When the hand opens, this part alone keeps a caulking gun's 7.94 mm rod (skin 42 HRC, sometimes oily) from being pushed back with up to 1.5 kN, yet it must let the rod forward and free it at a thumb's push. Taking the rod's axis as datum, its top bears rearward on a frame edge 15.5 mm above, in a recess whose roof is 20 mm above and which a 4 mm thick web crosses down to 11.4 mm above; a 12 mm spring round the rod presses it rearward with up to 11 N, a stop 16 to 19 mm below meets its front when it stands square, and the thumb reaches it about 30 mm below. Outdoor use; 100,000 a year.

The spring tilts the plate about the frame's edge until its hole bites the rod. A rod pushed back tightens the bite; one moving forward drags the plate upright.

Each biting edge carries up to 1,500 × 15.5 / 3.0 = 7.8 kN, so the plate is 42CrMo4 at 54 HRC, harder than the rod. An 11 mm countersink in the 8.2 mm hole leaves a 2.0 mm land. The plate then locks from a friction of 0.10, against 0.13 with the full 3.42 mm. On an oily rod it also relies on the edges bedding in, which needs testing.

The plate is widest near the hole, where the countersink takes metal away. Its top is a fork with a 5 mm slot that straddles the web, so the plate cannot turn on the rod. The lower end runs to 32.5 mm for the thumb, which needs about 4 N with no pressure. Against the full 1.5 kN, at a friction of 0.15, it would need 1,500 × (15.5 − 3.0 / 0.30) / 45.5 = 180 N, too much for a thumb: the hand must first squeeze to take the load off the plate, and the thumb then hold it upright while the hand opens. It is stamped, reamed, hardened and mechanically zinc plated, since hydrogen from electroplating could crack steel this hard.

The model, in OpenSCAD:

```openscad
// Brake plate.
//
// Z is the rod's axis, with +Z forward; the plate's top is toward -X, and z = 0 is the middle of the hole's land.

$fn = 96;

GRIP_HOLE = 8.2;
BRAKE_SINK = 11;
PLATE_T = 3.42;
SINK_DEPTH = (BRAKE_SINK - GRIP_HOLE) / 2;
BRAKE_LAND = PLATE_T - SINK_DEPTH;
BRAKE_TOP = -17.5;
FORK_W = 5;
FORK_ROOT = -10;
// Each corner is [x, y, fillet radius].
BRAKE_PLATE = [
    [FORK_ROOT, FORK_W / 2, 2.2],
    [BRAKE_TOP, FORK_W / 2, 1.4],
    [BRAKE_TOP, 8.5, 1.4],
    [-2, 13, 25],
    [32.5, 6, 4]
];
ARC_STEPS = 24;
eps = 0.01;

// A whole outline from the corners on one side of X.
function both_sides(half) = concat(
    half,
    [for (i = [len(half) - 1 : -1 : 0]) [half[i].x, -half[i].y, half[i].z]]
);

function xy(c) = [c.x, c.y];
function unit(v) = v / norm(v);

// The arc of radius r that rounds corner p between its neighbours a and b.
function fillet_arc(a, p, b, r) =
    let (
        u = unit(a - p),
        v = unit(b - p),
        half_angle = acos(u * v) / 2,
        centre = p + unit(u + v) * r / sin(half_angle),
        from = p + u * r / tan(half_angle) - centre,
        start = atan2(from.y, from.x),
        turn = sign(u.y * v.x - u.x * v.y) * (180 - 2 * half_angle)
    )
    [for (i = [0 : ARC_STEPS])
        let (t = start + turn * i / ARC_STEPS)
        centre + r * [cos(t), sin(t)]];

module rounded_polygon(corners) {
    n = len(corners);
    polygon([
        for (i = [0 : n - 1])
            each fillet_arc(
                xy(corners[(i + n - 1) % n]),
                xy(corners[i]),
                xy(corners[(i + 1) % n]),
                corners[i].z
            )
    ]);
}

module plate() {
    translate([0, 0, BRAKE_LAND / 2 - PLATE_T])
        linear_extrude(height = PLATE_T)
            rounded_polygon(both_sides(BRAKE_PLATE));
}

// Grip hole with a 90 degree countersink in the rear face.
module grip_hole() {
    translate([0, 0, BRAKE_LAND / 2 - PLATE_T - eps]) {
        cylinder(h = PLATE_T + 2 * eps, d = GRIP_HOLE);
        cylinder(h = SINK_DEPTH + eps, d1 = BRAKE_SINK + 2 * eps, d2 = GRIP_HOLE);
    }
}

difference() {
    plate();
    grip_hole();
}
```
